As a furnace lid sinks onto its seat, an eye on the lid's mild steel drum, Ø1050 mm, must drop over a fixed guide post and so bring the lid to its exact swing position. The post is Ø40 mm and stands 600 mm from the lid's axis, 70° round from the direction that points away from the column, whose axis is 900 mm from the lid's; measured from the seat, the post is cylindrical up to 135 mm and tapers to Ø4 mm at 170 mm. The column's bushes alone set the lid's distance from the column, the lid rises 150 mm before it swings over the post, its plug reaches 100 mm below the seat and must enter the retort centred, a push on the swing handle arrives here as 250 N, and 60 lids are built a year.

The eye should locate the lid in one direction only. The column already fixes how far away the lid is, and a round hole would fight it. So the hole is a slot, 42 mm wide and 54 mm long, whose length points at the column. That is 43° off the tab's own direction. Across the slot the post has 1 mm on each side; along it, 7 mm.

Its height follows from two conditions. With the underside 35 mm above the seat, the eye reaches the post's full diameter just as the plug comes level with the mouth. Raised by 150, it passes 15 mm over the post's tip.

The tip is 4 mm wide, so a lid up to 19 mm out sideways is still caught.

The tab is laser-cut from 12 mm S235, 90 mm wide, with a round end and a hollow root that fits the drum for welding. At least 18 mm of metal surrounds the slot. At the root, 250 N makes 250 x 75 / (12 x 90² / 6) = 1.2 MPa.

The model, in CadQuery:

```python
"""Post eye.

The origin lies on the lid's axis, and x runs along the tab to the post; z = 0 is the eye's underside, 35 mm above the seat.
Only COLUMN_X and the post's x, y are taken with x pointing away from the column.
"""

import math
import cadquery as cq

LID_R = 525
COLUMN_X = -900
POST_D = 40
POST_R = 600
POST_A = 70
POST_EYE_W = 90
POST_EYE_T = 12
POST_EYE_PLAY = 1
POST_EYE_SLOT = 12


def sin(degrees):
    return math.sin(math.radians(degrees))


def cos(degrees):
    return math.cos(math.radians(degrees))


def polar(r, azimuth, *z):
    return (r * cos(azimuth), r * sin(azimuth), *z)


x, y = polar(POST_R, POST_A)
hole_d = POST_D + 2 * POST_EYE_PLAY
eye = (
    cq.Workplane("XY")
    .moveTo(POST_R / 2, 0)
    .slot2D(POST_R + POST_EYE_W, POST_EYE_W)
    .moveTo(POST_R, 0)
    .slot2D(POST_EYE_SLOT + hole_d, hole_d, math.degrees(math.atan2(y, x - COLUMN_X)) - POST_A)
    .extrude(POST_EYE_T)
    .cut(cq.Workplane("XY").circle(LID_R).extrude(POST_EYE_T))
)

result = eye
```
